In a motor-driven water valve, a turning stem pulls the gate open. The reaction presses the stem's collar down towards the fixed iron bonnet. This part lies between them and takes the rubbing.

Heights are from the floor of the bonnet's pocket:
- Floor: flat, with a 21 mm hole for the stem.
- Stem: 19.9 mm diameter, stainless steel.
- Collar: 30 mm diameter with 0.5 mm chamfers; its underside runs at 3.0 mm.
- A fixed sleeve with a 31 mm bore surrounds collar and part from 0.5 mm upwards.
- Load: 4 kN while the stem turns at 5 rpm to open the gate; about 26 kN briefly at the drive's rated torque. Damage in a stall beyond that is accepted.
- Wet with line water up to 80 °C, with silicone grease from assembly; no upkeep.
- 2,000 a year.

Stainless steel rubbing on cast iron would gall and rust, so a separate ring of tin bronze, CuSn12, takes the wear. The gap sets its thickness at 3 mm.

I match the outside to the collar, 30 mm, which leaves 0.5 mm all round to the sleeve. The bore is 20.2 mm, clear of the stem by 0.15 mm a side. The ring therefore carries no side load and needs no fixing: the collar holds it down.

The collar's chamfer leaves a contact from 20.2 to 29 mm diameter, about 340 mm². That gives 12 MPa in normal running and 76 MPa at the rated torque, which the bronze can bear at this crawling speed. Both faces are plain and parallel, so it is simply turned from bronze tube and tumbled to take off the burrs.

CAD program (CadQuery, mm):

```python
"""Thrust ring."""

import cadquery as cq

COLLAR_D = 30
THRUST_T = 3
THRUST_BORE = 20.2

result = (
    cq.Workplane("XY")
    .circle(COLLAR_D / 2)
    .circle(THRUST_BORE / 2)
    .extrude(THRUST_T)
)
```
